Folded boom tubes are clamped on top of one another for launch through titanium saddles. This foot sits between two saddles, or between the lowest one and its titanium seat on the wall, which has the same groove. It carries the clamping force and stops sideways slip, but must let the tubes grow lengthwise.

Datum: the foot's centre on its own saddle's pad; x runs along the boom, z toward the next saddle.
- Own saddle: hole 5 mm in diameter, 7 mm deep; pad 12 mm long in x at its narrowest.
- Next saddle: its face is at z = 1 mm, with a groove along x, 6 mm wide at the mouth, 3 mm deep, flanks 30° from z.
- Feet work in pairs, 42 mm apart across the boom.
- Clamping: 8 kN a pair. Launch adds 780 N across the boom and 70 N m of tipping, with a test factor of 1.25.
- The saddles must part freely on release. Titanium must not rub on titanium.
- 16 a year.

Clamping and side load get separate faces. A 12 x 12 x 1 mm flange takes the clamping, and a ridge along x takes the side load.

Outside the groove, 72 mm² of flange bears. The worst foot carries 4 kN plus 1.25 x 70 / 0.042 = 2.1 kN, so it sees about 85 MPa. Phosphor bronze stands that and does not gall on titanium.

The ridge has the groove's 30° flanks, so it lifts out freely. It is 5.96 mm wide at its foot, 0.02 mm clear on each side, so there is almost no side play. At 2.5 mm high it stays 0.5 mm off the groove's floor, and the flange seats first if the pair is bonded as below. Nothing stops it along x.

A 4.95 mm stem, 6 mm long below the flange, is bonded into the 5 mm hole. The square flange is set flush with the sides of a 12 mm pad, or parallel to those of a longer one, which lines up the ridge. The stem can still sit 0.025 mm off centre, so the spacing of a pair can be 0.05 mm out, and the ridges allow only 0.04 mm. The epoxy must therefore set with both ridges in the grooves they will work in and both flanges against that face, or a flank may bear before the flange. Stem and flange are milled from a block, then the ridge with the stem in a collet.

CAD program (OpenSCAD, mm):

```openscad
// Wedge. Its flange takes the preload, and its ridge, along x, the shear across the boom.
// It is bonded with its sides parallel to the saddle's. z = 0 is the flange's upper face,
// 1 mm above the saddle's pad.

$fn = 96;

GLUE = 0.1;                       // play in diameter of small glued parts; the stem has half of it
PAD_T = 12;
CONE_H = 2.5;
CONE_FLANGE = 12;
CONE_FOOT = 1;
CONE_SHANK = 5;
CONE_SEAT = 7;
FLANK = 30;
FLANK_PLAY = 0.02;
GROOVE_W = 6;
CONE_STEM = CONE_SHANK - GLUE / 2;
CONE_END = 1 - CONE_FOOT - CONE_SEAT;

module stem() {
    translate([0, 0, CONE_END])
        cylinder(d = CONE_STEM, h = -CONE_END);
}

// flange and ridge, as one profile along x
module head() {
    foot = GROOVE_W / 2 - FLANK_PLAY;
    top = foot - CONE_H * tan(FLANK);
    rotate([90, 0, 90])
        linear_extrude(PAD_T, center = true)
            polygon([
                [-CONE_FLANGE / 2, -CONE_FOOT],
                [CONE_FLANGE / 2, -CONE_FOOT],
                [CONE_FLANGE / 2, 0],
                [foot, 0],
                [top, CONE_H],
                [-top, CONE_H],
                [-foot, 0],
                [-CONE_FLANGE / 2, 0]
            ]);
}

union() {
    stem();
    head();
}
```
